The output shaft of a small steering servo, 5.92 mm thick and of acetal, needs an upper bearing that also forms the floor of the O-ring groove above it. Heights start at the bearing's lower face: it is pressed up into an 8.4 mm seat, 2 mm deep, which has a flat 3.9 mm from the axis with a slot 0.5 mm deep in it, and on the side opposite the flat a gear 12.3 mm across turns on an axis 9.5 mm away, its top 1.0 mm up. The shaft presses sideways with up to 59 N and turns at 97 rpm at most, greased and behind the seal; 100,000 are needed each year.

A plain PA6 ring suits an acetal shaft this slow. Over the 1.8 mm of bore left by the lead-in, 59 N makes 59 / (6 × 1.8) = 5.5 MPa.

The gear is the difficulty, as its rim passes within 3.4 mm of the axis. Up to 1.4 mm the ring is cut back to clear it, with a 3 mm wide mouth where too little wall would be left. The top 0.6 mm stays a closed ring, because the O-ring lies on it. If the shaft leans toward the gear, that ring could bear up to 59 / (6 × 0.6) = 16 MPa. A flat makes sure the cut faces the gear.

The outside is 8.43 mm, for 0.03 mm of press. The bore is moulded at 6.03 mm, and the press closes it to 6.0, which leaves 0.08 mm round the shaft. One half of the mould forms both, so they run true. But from untrimmed moulds ring and seat may each come out 0.045 mm off, so the press could be lost, or reach 0.12 mm, close the bore to 5.91 mm and grip the shaft. So before the series, the ring's mould is trimmed to the seats as moulded, until the rings average 0.03 mm over the seats, with a bore of 6.03 mm, and a pressed ring stays put and its bore measures 5.98 to 6.05 mm; the model has the sizes for a seat of just 8.4 mm. The cavity starts 0.1 mm small and the core pin 0.1 mm thick, as trimming only takes steel away. From then on ring and seat each vary by about 0.01 mm from shot to shot, which leaves 0.01 to 0.05 mm of press and a bore of 5.98 to 6.02 mm. The gate is on the flat, and its scar lies in the seat's slot. A 0.15 mm chamfer at the top starts the ring in its seat.

The model, in CadQuery:

```python
"""Output bush. The output's upper bearing and the floor of the seal's gland. Below its closed top it gives way to gear 3, the one beside it.

The bush is drawn from its lower face; constants that end in _Z count from the servo's base."""

import cadquery as cq

FINE_LEAD = 0.15
DECK_Z = 17.8
OUTPUT_CENTRES = 9.5
PASSING = 0.4
NEST_DEPTH = 0.2
GEAR1_HUB_H, GEAR1_W, GEAR2_W, GEAR3_W, LAST_MESH_W = 0.4, 1, 1.8, 3.3, 3.7  # face widths
GEAR1_Z = DECK_Z - NEST_DEPTH
GEAR2_Z = GEAR1_Z + GEAR1_HUB_H + GEAR1_W + PASSING
GEAR3_Z = GEAR2_Z + GEAR2_W + PASSING
GEAR3_WHEEL_Z = GEAR3_Z + LAST_MESH_W + PASSING
GEARS_TOP = GEAR3_WHEEL_Z + GEAR3_W
GEAR3_ROOM_D = 13
BUSH_BORE = 6
BUSH_Z, BUSH_L, BUSH_SEAT_D, BUSH_FLAT, BUSH_PRESS, BUSH_MOUTH = 28, 2, 8.4, 3.9, 0.03, 3  # the mould is trimmed to the seats, to keep this press
RELIEF_Z = GEARS_TOP + PASSING  # the bush gives way to gear 3 up to here


def bush_blank(length, press=0):
    """The bush's outside, with the flat that clocks it."""
    beyond_flat = (
        cq.Workplane("XY")
        .box(BUSH_SEAT_D, BUSH_SEAT_D, length, centered=(False, True, False))
        .translate((BUSH_FLAT + press / 2, 0, 0))
    )
    return cq.Workplane("XY").circle((BUSH_SEAT_D + press) / 2).extrude(length).cut(beyond_flat)


relief_h = RELIEF_Z - BUSH_Z
relief = (
    cq.Workplane("XY")
    .center(-OUTPUT_CENTRES, 0)
    .circle(GEAR3_ROOM_D / 2)
    .extrude(relief_h)
    .union(
        cq.Workplane("XY")
        .center(-BUSH_SEAT_D / 2, 0)
        .rect(BUSH_SEAT_D, BUSH_MOUTH)
        .extrude(relief_h)
    )
)

bush = (
    bush_blank(BUSH_L, BUSH_PRESS)
    .faces(">Z")
    .edges()
    .chamfer(FINE_LEAD)
    .faces("<Z")
    .workplane(origin=(0, 0, 0))
    .hole(BUSH_BORE + BUSH_PRESS)  # the press closes it to size
    .faces("<Z")
    .edges("%CIRCLE")
    .edges(cq.selectors.RadiusNthSelector(0))
    .chamfer(0.2)
    .cut(relief)
)

result = bush
```
